- Painted upper cover of a table robot's body. The neck passes through without resting on it. Datum: table top and neck axis, y rearward.
- Sits at z = 61 on a base with two long paws, 92 mm wide, at x = ±83, ending at y = ±126; the waist between is 166 mm long. The base's lip is 2.5 mm high, 1.7 mm inside the outline.
- M3 screws from below at (±113, −72), (±117, 4), (±64, 104).
- Neck motor inside, beside the neck: up to z = 151.2.
- Collar on top at z = 157: 53.4 mm spigot, three M3 on a 76 mm circle.
- Chest panel 74 × 34 × 2 mm at z = 128, front at y = −82; sensor bracket under z = 147, screws at (±18, −54).
- Side caps 42 mm, spigots 38 × 2.4 mm, seated at x = ±120.5, z = 123.
- Rear sockets from x = −27.5 to 28.5, up to z = 85.5; the cover comes down over them.
- May be lifted by it: 34 N. 100 a year.

At 100 a year a mould for this size does not pay, so the shell is sintered in PA12, then filled and painted. Powder printing also allows inward bosses and recesses on three sides.

Walls are 3 mm. The roof's inside lies at z = 154, 2.8 mm above the neck motor. The torso leans by 1° and rounds off at 16 mm; the paws end in domes blended into it.

Six bosses, 8 mm at the tip, grow up into the wall and have 4 mm holes for brass inserts. Lifting puts 34 / 6 = 5.7 N on each. A rebate takes the base's lip with 0.5 mm of play.

Behind the chest recess a pad thickens the wall, so material remains around the 58 × 30 mm sensor opening. The side caps sit on raised mounds, in blind pockets. Two posts under the roof take the sensor bracket.

The rear slot is open at the rim and widens from 62 to 65 mm, so the shell comes straight down over the sockets.

CAD program (build123d, mm):

```python
"""Body shell."""

import functools
import math
from build123d import *

WALL, LEAN, SPLAY = 3, 1, 3  # upright walls lean, and slots widen toward their mouths
SLOPE, FLARE = math.tan(math.radians(LEAN)), math.tan(math.radians(SPLAY))
SKIRT_TOP = 61
BODY_TOP = 157
TORSO_W, TORSO_L, TORSO_R, SHOULDER_R = 237, 166, 79, 16  # at the seam
PAW_X, PAW_Y, PAW_R, PAW_H, PAW_BLEND = 83, 80, 46, 33, 10  # the hind paws mirror the front ones
LIP_IN, LIP_H, LIP_GAP, BACKING = 1.7, 2.5, 0.5, 1.2  # lapped seams, and pads behind recesses
PANE_T, PANE_GAP = 2, 0.3
CHEST_W, CHEST_H, CHEST_R, CHEST_Y, CHEST_Z = 74, 34, 4, -82, 128
EYE_L = 18
CHEST_OPENING = (58, 30)
HOLDER_TOP = 147
HOLDER_Y = CHEST_Y + EYE_L
CAP_D = 42
CAP_X = 120.5
CAP_Z = 123
CAP_SPIGOT = 38
CAP_SPREAD = 7
CAP_BLEND = 3
NECK_D = 54
PORT_SLOT_W, PORT_SLOT_TOP = 62, 90
LARGE_PILOT = 2.3
INSERT_D = 4
INSERT_HOLE = 6.5
BOSS_D = 8
BREAK = 0.3
PORT_Y = 78
UP = (0, 0, 1)
DOWN = (0, 0, -1)
SIDES = (1, -1)  # left, right
LOW = (Align.CENTER, Align.CENTER, Align.MIN)


def paired(*points):
    return [(side * x, y) for x, y in points for side in SIDES]


def around(d, count, start):
    return [(d / 2 * math.cos(a), d / 2 * math.sin(a)) for a in (math.radians(start + 360 * k / count) for k in range(count))]


def level(points, z):
    return [(x, y, z) for x, y in points]


SHELL_SCREWS = paired((113, -72), (117, 4), (64, 104))
COLLAR_SCREWS = around(76, 3, 270)
HOLDER_SCREWS = paired((18, HOLDER_Y + 10))


def facing(point, way, along=None):
    """A place whose z axis points along way."""
    return Plane(point, x_dir=along, z_dir=way).location


def pegs(points, way, d, length, mode=Mode.ADD):
    """Round bosses that start at the points and run along way."""
    with Locations(*[facing(p, way) for p in points]):
        Cylinder(d / 2, length, align=LOW, mode=mode)


def holes(points, way, d, length):
    pegs(points, way, d, length, Mode.SUBTRACT)


def tapered(points, way, d, length, mode=Mode.ADD):
    """Bosses or bores that are d across at the points, and widen along way."""
    with Locations(*[facing(p, way) for p in points]):
        Cone(d / 2, d / 2 + SLOPE * length, length, align=LOW, mode=mode)


def insert_bosses(tips, way):
    """Takes bosses for inserts out of a shell's hollow; they run along way to its wall."""
    length, seat, mouth = 35, INSERT_D / 2, 1
    boss = turned((seat + BREAK, 0), (BOSS_D / 2, 0), (BOSS_D / 2 + SLOPE * length, length), (0, length), (0, INSERT_HOLE), (seat, INSERT_HOLE), (seat, mouth))
    with Locations(*[facing(p, way) for p in tips]):
        add(boss, mode=Mode.SUBTRACT)


def creases(part, first, second):
    """The edges of the part where the two forms meet."""
    near = second.bounding_box()
    return [e for e in part.edges() if all((near.center() - e @ t).length < near.diagonal and form.shell().distance_to(e @ t) < 0.01 for form in (second, first) for t in (0.2, 0.5, 0.8))]


def across(y):
    """The plane at y, seen from the front: its x is x, its y is z, and it faces forward."""
    return Plane.XZ.offset(-y)


def turned(*points):
    """A solid of revolution about z from its outline of (radius, z)."""
    with BuildPart() as part:
        with BuildSketch(Plane.XZ):
            Polygon(*points, align=None)
        revolve(axis=Axis.Z)
    return part.part


def footprint(inset=0):
    """Where body shell and skirt meet: a waist between two long paws."""
    with BuildSketch() as plan:
        Rectangle(2 * PAW_X, TORSO_L)
        with Locations(*paired((PAW_X, 0))):
            SlotCenterToCenter(2 * PAW_Y, 2 * PAW_R, rotation=90)
        fillet([v for v in plan.vertices() if abs(v.X) < PAW_X - PAW_R + 1], PAW_BLEND)
        if inset:
            offset(amount=-inset)
    return plan.sketch


def paw_form(inset):
    """A low sill along the flank that ends in a dome, front and rear."""
    with BuildPart() as paw:
        with BuildSketch(across(-PAW_Y)):
            Ellipse(PAW_R - inset, PAW_H - inset)
        extrude(amount=-2 * PAW_Y)
        for end in SIDES:
            with BuildSketch(across(end * PAW_Y)):
                Ellipse(PAW_R - inset, PAW_H - inset)
                split(bisect_by=Plane.YZ)
            revolve(axis=Axis((0, end * PAW_Y, 0), (0, 0, end)), revolution_arc=180)
    return paw.part


@functools.cache
def body_form(inset=0):
    """The oval torso with round shoulders, blended into the paws."""
    grown = SLOPE * SKIRT_TOP - inset
    with BuildPart() as form:
        with BuildSketch():
            RectangleRounded(TORSO_W + 2 * grown, TORSO_L + 2 * grown, TORSO_R + grown)
        extrude(amount=BODY_TOP - inset, taper=LEAN)
        fillet(form.edges().group_by(Axis.Z)[-1], SHOULDER_R - inset)
        torso = form.part
        with Locations(*level(paired((PAW_X, 0)), SKIRT_TOP)):
            add(paw_form(inset))
        split(bisect_by=Plane.XY.offset(SKIRT_TOP))
        roots = form.edges().filter_by_position(Axis.Z, SKIRT_TOP + 1, SKIRT_TOP + PAW_H + 1)
        fillet([e for e in roots if all(torso.shell().distance_to(e @ t) < 0.01 for t in (0.2, 0.5, 0.8))], PAW_BLEND + inset)
    return form.part


def chest_opening():
    """The panel's recess, and the window through which the sensors go in."""
    with BuildPart() as opening:
        with BuildSketch(across(CHEST_Y + PANE_T)):
            with Locations((0, CHEST_Z)):
                RectangleRounded(CHEST_W + 2 * PANE_GAP, CHEST_H + 2 * PANE_GAP, CHEST_R + PANE_GAP)
        extrude(amount=TORSO_L)
        with BuildSketch(across(CHEST_Y + PANE_T)):
            with Locations((0, CHEST_Z)):
                RectangleRounded(*CHEST_OPENING, CHEST_R)
        extrude(amount=-WALL - 1, taper=LEAN)
    return opening.part


def port_slot():
    """Shows the rear ports; it is open to the rim, so that the shell comes down over them."""
    flare = FLARE * (PORT_SLOT_TOP - SKIRT_TOP)
    with BuildPart() as slot:
        with BuildSketch(across(PORT_Y)) as outline:
            Polygon(*[(side * (PORT_SLOT_W / 2 + out), z) for side, out, z in ((1, flare, SKIRT_TOP), (1, 0, PORT_SLOT_TOP), (-1, 0, PORT_SLOT_TOP), (-1, flare, SKIRT_TOP))], align=None)
            fillet(outline.vertices().group_by(Axis.Y)[-1], CHEST_R)
        extrude(amount=-10)
    return slot.part


pad_low = CHEST_Z - CHEST_H / 2 - 3
with BuildPart() as room:  # the hollow, less what stands in it
    add(body_form(WALL))
    insert_bosses(level(SHELL_SCREWS, SKIRT_TOP), UP)
    tapered(level(COLLAR_SCREWS, BODY_TOP - INSERT_HOLE - 1.5), UP, BOSS_D, INSERT_HOLE, Mode.SUBTRACT)
    tapered(level(HOLDER_SCREWS, HOLDER_TOP), UP, 6.5, BODY_TOP - HOLDER_TOP, Mode.SUBTRACT)
    with BuildSketch(Plane.XY.offset(pad_low)):
        with Locations((0, CHEST_Y)):
            Rectangle(CHEST_W + 4, 2 * (WALL + BACKING) - 1)
    extrude(amount=BODY_TOP - pad_low, taper=-LEAN, mode=Mode.SUBTRACT)
mound = turned((0, 0), (CAP_D / 2 + 0.3, 0), (CAP_D / 2 + CAP_SPREAD, -10), (0, -10))
with BuildPart() as shell:
    add(body_form())
    for side in SIDES:  # each side cap sits on a mound that is blended into the flank
        seat = facing((side * CAP_X, 0, CAP_Z), (side, 0, 0)) * mound
        add(seat)
        fillet(creases(shell, body_form(), seat), CAP_BLEND)
        holes([(side * CAP_X, 0, CAP_Z)], (-side, 0, 0), CAP_SPIGOT + 2 * PANE_GAP, WALL)
    add(room.part, mode=Mode.SUBTRACT)
    add(chest_opening(), mode=Mode.SUBTRACT)
    # rebate for the skirt's lip, neck opening and screw holes
    with BuildSketch(Plane.XY.offset(SKIRT_TOP)):
        add(footprint(LIP_IN - LIP_GAP))
        add(footprint(WALL + 2), mode=Mode.SUBTRACT)
    extrude(amount=LIP_H + LIP_GAP, mode=Mode.SUBTRACT)
    add(port_slot(), mode=Mode.SUBTRACT)
    holes([(0, 0, BODY_TOP)], DOWN, NECK_D, WALL)
    holes(level(COLLAR_SCREWS, BODY_TOP), DOWN, INSERT_D, INSERT_HOLE)
    holes(level(HOLDER_SCREWS, HOLDER_TOP), UP, LARGE_PILOT, 8)

result = shell.part
```
